- Datum: centreline; y aft, z up.
- Job: hold a satellite module face up, close under a quadcopter's plastic roof, with a buzzer beside it.
- Module: 22 × 22 × 6.6 mm, 8 g, with a plug socket 2.9 mm deep underneath.
- Buzzer: 9 mm in diameter, 5.5 mm high, two pins below.
- Supports: round 5 mm posts running crosswise at (−101.5, 52.5), 22 mm long between plates, and at (−54, 47), 25 mm long.
- On the rear post, another holder takes everything more than 5.4 mm from the centreline.
- Two upright plates, 25 mm apart, run fore and aft between the posts.
- The roof's inside is at z = 65 in the middle and 63 at 10 mm to either side; a hot transmitter's top is at z = 39.
- Loads are under 0.5 N. 150 a year.

The roof and the posts leave one good level: with the seats at z = 54.5 the module's top is at 61.1, 2 to 4 mm under the roof, and the floor stays 14 mm above the transmitter.

The tray is sintered in PA12, which doesn't screen the signal. Its module box is 24.4 mm wide, 0.3 mm clear of the plates on each side. The walls are 1 mm thick and rise 3 mm, enough to locate parts held by tape or silicone. A 15 mm square opening in the floor takes the module's socket, and a 6.5 mm hole the buzzer's pins.

Sleeves at both ends slide over the posts and grip by ribs with 0.15 mm of interference. The front one is 21.2 mm long; the rear one is 10 mm, to share its post, and hangs from a short web because that post is lower.

The part in CadQuery (millimetres):

```python
"""Satellite tray. Hangs on two standoffs under the roof, with seats for the satellite module and the buzzer."""

import math

import cadquery as cq

M3_POST_D = 5
PLAY = 0.4  # across a printed seat or sleeve
CRUSH, CRUSH_R, CRUSH_L = 0.15, 0.6, 3  # ribs by which a printed sleeve grips its standoff: interference, radius, length
LEAD_IN = 0.3
CAGE_GAP = 22
CAGE_X = CAGE_GAP / 2
SPINE_FRONT = (-101.5, 52.5)
SPINE_DIP_Z = 47
SPINE_POSTS = [(-54, SPINE_DIP_Z), (-32, SPINE_DIP_Z)]
HOLDER_WALL = 1.4
GPS_Y, GPS_SIDE, TRAY_Z = -71, 22, 54.5
BUZZER_Y, BUZZER_D = -90.5, 9
SLEEVE_R, SLEEVE_SPLIT = 3.8, 5
SIDES = (1, -1)


def symmetric(corners):
    return corners + [(-x, y) for x, y in reversed(corners)]


def turned(corners):
    """A round body along x, from half its profile."""
    return cq.Workplane("XY").polyline(symmetric(corners)).close().revolve(360, (0, 0), (1, 0))


def sleeve_bore(diameter, length, post_d):
    """A bore along x with a lead-in at both ends. Three tapered crush ribs stand inside each end."""
    r, end = diameter / 2, length / 2
    bore = turned([(end, 0), (end, r + LEAD_IN), (end - LEAD_IN, r)])
    rib = turned([(CRUSH_L / 2, 0), (CRUSH_L / 2, CRUSH_R / 3), (CRUSH_L / 2 - CRUSH_R, CRUSH_R)])
    x, radius = end - LEAD_IN - CRUSH_L / 2, post_d / 2 - CRUSH + CRUSH_R
    for angle in (30, 150, 270):
        a = math.radians(angle)
        for side in SIDES:
            bore = bore.cut(rib.translate((side * x, radius * math.cos(a), radius * math.sin(a))))
    return bore


def gripping_bore(place, post_d, half):
    """For a standoff across the frame at (y, z)."""
    return sleeve_bore(post_d + PLAY, 2 * half, post_d).translate((0, *place))


front, rear = SPINE_FRONT, SPINE_POSTS[0]
floor = TRAY_Z - HOLDER_WALL

gps_holder = (
    cq.Workplane("XY", origin=(0, GPS_Y, floor))
    .rect(GPS_SIDE + 2.4, GPS_SIDE + 2.4)
    .extrude(HOLDER_WALL + 3)
    .edges("|Z")
    .fillet(1.5)
)
buzzer_holder = (
    cq.Workplane("XY", origin=(0, BUZZER_Y, floor))
    .circle(BUZZER_D / 2 + 1.2)
    .extrude(HOLDER_WALL + 3)
)
plate = (
    cq.Workplane("XY", origin=(0, 0, floor))
    .polyline(symmetric([(8, front[0]), (8, GPS_Y), (SLEEVE_SPLIT, GPS_Y), (SLEEVE_SPLIT, rear[0])]))
    .close()
    .extrude(HOLDER_WALL)
)
# web down to the rear sleeve
web = cq.Workplane("XY", origin=(0, *rear)).box(
    2 * SLEEVE_SPLIT, 2 * HOLDER_WALL, TRAY_Z - rear[1], centered=(True, True, False)
)
tray = plate.union(gps_holder).union(buzzer_holder).union(web)

for place, half in ((front, CAGE_X - PLAY), (rear, SLEEVE_SPLIT)):
    sleeve = cq.Workplane("YZ").center(*place).circle(SLEEVE_R).extrude(half, both=True)
    tray = tray.union(sleeve).cut(gripping_bore(place, M3_POST_D, half))

gps_seat = cq.Workplane("XY", origin=(0, GPS_Y, TRAY_Z)).rect(GPS_SIDE + PLAY, GPS_SIDE + PLAY).extrude(5)
buzzer_seat = cq.Workplane("XY", origin=(0, BUZZER_Y, TRAY_Z)).circle((BUZZER_D + PLAY) / 2).extrude(5)
tray = tray.cut(gps_seat).cut(buzzer_seat)
rims = [e for face in tray.faces(">Z").vals() for inner in face.innerWires() for e in inner.Edges()]
tray = tray.newObject(rims).chamfer(LEAD_IN)

# ways for the leads
gps_way = (
    cq.Workplane("XY", origin=(0, GPS_Y, floor))
    .rect(15, 15)
    .extrude(HOLDER_WALL)
    .edges("|Z")
    .fillet(2)
)
buzzer_way = cq.Workplane("XY", origin=(0, BUZZER_Y, floor)).circle((BUZZER_D - 2.5) / 2).extrude(HOLDER_WALL)
result = tray.cut(gps_way).cut(buzzer_way)
```
